Short shaft, one per robot, 600 a year. It passes 1.75 N m from a belt pulley to a pinion beside it.

All heights are from the underside of the lower bearing. Two 6000 bearings (bore 10) occupy 0 to 8 and 11 to 19, with a 3 mm spacer between them and another above, up to 22. The pulley follows, 22 to 33, then the pinion, 33 to 51. Both have a 10 mm bore and a keyway for a key 3 wide. A hard washer, 12 across, and an M4 × 10 screw close the stack from above and have to clamp all of it, bearings included.

The pinion's belt pulls 183 N at height 42, the pulley's 61 N the other way at 27.5. The shaft turns at up to about 1,130 rpm, under a cover. Pulleys must come off by hand for a belt change.

Bending is greatest at the upper bearing's middle: 183 × 27 − 61 × 12.5 = 4,180 N mm. On a 10 mm shaft, with a section modulus of 98 mm³, that is 43 MPa before belt tension, so plain C45 is enough.

A head 14 across and 1.5 thick holds the lower inner ring. The first 19 mm are ground to 10 k5 for the bearings. Above that the shaft drops to 9.98, so that bearings pass on their way down and the pulleys slide off by hand.

One key, 3 × 25 and sunk 1.8, drives both wheels. Its seat runs from 24 to 49 and so stays out of the bearings.

The shaft ends at 50.5, half a millimetre below the top of the pinion. The washer therefore bears on the pinion and not on the shaft, and the screw clamps the whole stack against the head. The M4 thread is 10.5 deep.

It is turned between collet and centre, keyseated, tapped and ground.

CAD program (CadQuery, mm):

```python
"""Idler shaft."""

import cadquery as cq

PITCH = {3: 0.5, 4: 0.7, 5: 0.8, 8: 1.25}
LEAD_IN = 0.5
CLOSE_SLIP = 0.02
OVERSIZE = {10: 0.006, 50: 0.01}  # of a bearing's journal, ground to k5
KEY_END = 1.5
PLATE_Z = 186
DECK_T = 32
DECK_Z = PLATE_Z + DECK_T
MOTOR_BELT = dict(small=20, large=60, teeth=76, width=10)
ROLL_BELT = dict(small=20, large=80, teeth=116, width=15)
RIM_T = 1
BELT_PLAY = 0.5
MOTOR_BELT_DROP = 11.5
IDLER_BEARING, IDLER_SPACER, IDLER_HEAD, IDLER_KEY = (10, 26, 8), (14, 3), (14, 1.5), (3, 25, 1.8)  # bearing 6000
IDLER_Z = 183
IDLER_THREAD = 10.5
IDLER_GAP = 0.5
MOTOR_PLATE_T = 4
ROLL_MOTOR_Z = DECK_Z + MOTOR_PLATE_T
MOTOR_BELT_Z = ROLL_MOTOR_Z - MOTOR_BELT_DROP
ROLL_BELT_Z = MOTOR_BELT_Z + (MOTOR_BELT["width"] + ROLL_BELT["width"]) / 2 + 2 * BELT_PLAY + RIM_T
IDLER_TOP = ROLL_BELT_Z + ROLL_BELT["width"] / 2 + BELT_PLAY + RIM_T


def tapped(body, size, depth):
    """A blind thread, and the tap drill's hole beyond it."""
    return (
        body.faces(">Z").workplane().hole(size, depth)
        .faces(">Z").workplane().hole(size - PITCH[size], depth + 2 * PITCH[size])
    )


def parallel_key(shaft, end, key):
    """A key where it lies in a shaft that ends at z = end."""
    width, length, depth = key
    return (
        cq.Workplane("YZ", origin=(shaft / 2 - depth, 0, end - KEY_END - length / 2))
        .slot2D(length, width, 90)
        .extrude(width)
    )


IDLER_L = IDLER_TOP - IDLER_GAP - IDLER_Z  # from the underside of the lower bearing
IDLER_STEP = IDLER_BEARING[2] + IDLER_SPACER[1]
IDLER_JOURNAL = (IDLER_BEARING[0] + OVERSIZE[IDLER_BEARING[0]], IDLER_STEP + IDLER_BEARING[2])  # across, long
IDLER_END_D = IDLER_BEARING[0] - CLOSE_SLIP  # bearings and pulleys slip over it

shaft = (
    cq.Workplane("XY", origin=(0, 0, -IDLER_HEAD[1]))
    .circle(IDLER_HEAD[0] / 2).extrude(IDLER_HEAD[1])
    .faces(">Z").workplane()
    .circle(IDLER_JOURNAL[0] / 2).extrude(IDLER_JOURNAL[1])
    .faces(">Z").workplane()
    .circle(IDLER_END_D / 2).extrude(IDLER_L - IDLER_JOURNAL[1])
    .faces(">Z").edges().chamfer(LEAD_IN)
    .cut(parallel_key(IDLER_BEARING[0], IDLER_L, IDLER_KEY))
)

result = tapped(shaft, 4, IDLER_THREAD)
```
